Please design the plate that spreads a brace's lower thigh strap over the inner side of the leg. Datum: the leg-side face of an aluminium bar, 30.5 mm wide, at its centre line. The bar has two M3 threads, 32 mm above and below the plate's middle.

The strap is 50 mm wide and 1.5 mm thick. It must thread between bar and plate, with a clip on its end that makes it 4 mm thick, and lie there without wandering up or down.

The skin is 15 mm from the bar. It runs flat from the centre line to 27 mm ahead, then curves away at a radius of about 57 mm in front and 29 mm behind. A 6 mm pad goes between, held by a hook-and-loop patch of 13 x 40 x 1 mm.

The cuff passes 147 N fore and aft at worst; take half of it here. Nothing hard may reach the skin. Number: 20 a year.

A curved plate at 20 a year is a job for sintered PA12. It is 76 mm high and follows the leg, with 5.7 mm of nylon above and below the strap. Its wings reach 39 mm round the front curve and 43 mm round the rear one, with large rounded corners.

Two 11 mm posts carry it on the bar. At 64 mm apart they leave 53 mm between them, so they guide the 50 mm strap as well as hold the plate. The strap's track is sunk by 3.2 mm, which leaves 6.8 mm under the bar. The 4 mm clipped end passes easily.

That leaves 2.5 mm of nylon under the strap, and 1.5 mm where the patch's 1 mm recess lies behind it. This is thin, but the pad backs it there.

The screws go in from the leg side, in 7.6 mm recesses. Their heads end almost 3 mm below the surface, under the pad.

The model, in FreeCAD:

```python
"""Inner thigh plate. X runs to the rear, Y along the bar and Z away from the leg. Z = 0 is the bar's outer face, so the brief's datum lies at Z = -3.175."""

import FreeCAD as App
import Part
from FreeCAD import Vector
from math import cos, radians, sin, tan

SHEET = 3.175
POST_PITCH = 64
HIGH, RADIUS, FRONT, CORNER, REAR, WING = 76, 68, 27, 40, 0, 39
DROP = 8
PLATE_T = 4.5
LOBE = 1.2
TRACK_W = 53
PLATE_CORNER = 28
REAR_WING_ANGLE = 62
SINK = 2  # where the strap lies on a plate its track is deeper, so that the clip on the strap's end passes
PATCH_X = -13
PATCH_SIZE = (13, 40)
PATCH_T = 1
POST_D = 12
INNER_SCREW_SEAT = -7.5
PLAY = 0.3
CLEAR = {2: 2.3, 2.5: 2.8, 3: 3.4, 4: 4.5}


def block(x0, x1, y0, y1, z0, z1):
    return Part.makeBox(x1 - x0, y1 - y0, z1 - z0, Vector(x0, y0, z0))


def posts(points, d, z0, z1):
    return [Part.makeCylinder(d / 2, z1 - z0, Vector(x, y, z0)) for x, y in points]


def pair(x, y, pitch):
    return [(x, y - pitch / 2), (x, y + pitch / 2)]


def front_at(along, h):
    """The point h over the track, so far along its front arc."""
    return Vector(-FRONT - (RADIUS + h) * sin(along / RADIUS), 0, -DROP - RADIUS + (RADIUS + h) * cos(along / RADIUS))


def rear_at(angle, h):
    return Vector(REAR + (CORNER + h) * sin(radians(angle)), 0, -DROP - CORNER + (CORNER + h) * cos(radians(angle)))


def band(h0, h1, wide):
    """What lies between two heights over the track, a quarter turn each way."""
    front = {h: [front_at(radians(a) * RADIUS, h) for a in (0, 45, 90)] for h in (h0, h1)}
    rear = {h: [rear_at(a, h) for a in (0, 45, 90)] for h in (h0, h1)}
    wire = Part.Wire([
        Part.Arc(*front[h0][::-1]).toShape(),
        Part.makeLine(front[h0][0], rear[h0][0]),
        Part.Arc(*rear[h0]).toShape(),
        Part.makeLine(rear[h0][2], rear[h1][2]),
        Part.Arc(*rear[h1][::-1]).toShape(),
        Part.makeLine(rear[h1][0], front[h1][0]),
        Part.Arc(*front[h1]).toShape(),
        Part.makeLine(front[h1][2], front[h0][2]),
    ])
    section = Part.Face(wire).translated(Vector(0, -wide / 2, 0))
    return section.extrude(Vector(0, wide, 0))


def wing_blank(x, side, radius, length, half, corner):
    """A wing's round-ended outline, as it lies on the radius, cut square through the arc that starts at x."""
    span = length / radius
    quarter = [(length - corner + corner * sin(radians(a)), half - corner + corner * cos(radians(a))) for a in range(0, 91, 10)]
    wires = []
    for depth in ((radius - 12) * cos(span / 2), radius + 4):
        def at(s, y):
            u = depth * tan(s / radius - span / 2)
            return Vector(x + side * (depth * sin(span / 2) + u * cos(span / 2)), y, -DROP - radius + depth * cos(span / 2) - u * sin(span / 2))

        top, bottom = [at(s, y) for s, y in quarter], [at(s, -y) for s, y in quarter[::-1]]
        arcs = []
        for points in (top, bottom):
            curve = Part.BSplineCurve()
            curve.interpolate(Points=points, Parameters=[float(i) for i in range(len(points))])
            arcs.append(curve.toShape())
        wires.append(Part.Wire([
            Part.makeLine(at(0, half), top[0]),
            arcs[0],
            Part.makeLine(top[-1], bottom[0]),
            arcs[1],
            Part.makeLine(bottom[-1], at(0, -half)),
            Part.makeLine(at(0, -half), at(0, half)),
        ]))
    return Part.makeLoft(wires, True, True)


def plate_blank(front, rear, half, corner):
    """All that lies square over and under an outline which is laid on the track."""
    shape = block(-FRONT, REAR, -half, half, -DROP - 12, -DROP + 3)
    shape = shape.fuse(wing_blank(-FRONT, -1, RADIUS, front, half, corner)).removeSplitter()
    return shape.fuse(wing_blank(REAR, 1, CORNER, rear, half, corner)).removeSplitter()


def cuff_plate():
    """Two curved wings with the strap's sunken track."""
    rear = radians(REAR_WING_ANGLE) * CORNER
    plate = band(-PLATE_T, LOBE, HIGH + 4)
    plate = plate.cut(band(-SINK, LOBE + 1, TRACK_W)).removeSplitter()
    return plate.common(plate_blank(WING, rear, HIGH / 2, PLATE_CORNER)).removeSplitter()


def patch_recess():
    length, width = [size + 2 * PLAY for size in PATCH_SIZE]
    recess = Part.makeBox(length, width, PATCH_T, Vector(PATCH_X - length / 2, -width / 2, -DROP - PLATE_T))
    upright = [e for e in recess.Edges if e.BoundBox.ZLength > PATCH_T / 2]
    return recess.makeFillet(2 + PLAY, upright)


def screwed_from_inside(plate, screws):
    plate = plate.cut(posts(screws, CLEAR[3], -DROP, 0))
    return plate.cut(posts(screws, 7.6, -2 * DROP, INNER_SCREW_SEAT))


plate = cuff_plate()
plate = plate.fuse(posts(pair(0, 0, POST_PITCH), POST_D - 1, -DROP - SINK - 1, -SHEET)).removeSplitter()
plate = screwed_from_inside(plate, pair(0, 0, POST_PITCH))
plate = plate.cut(patch_recess()).removeSplitter()

result = plate
Part.show(result)
```
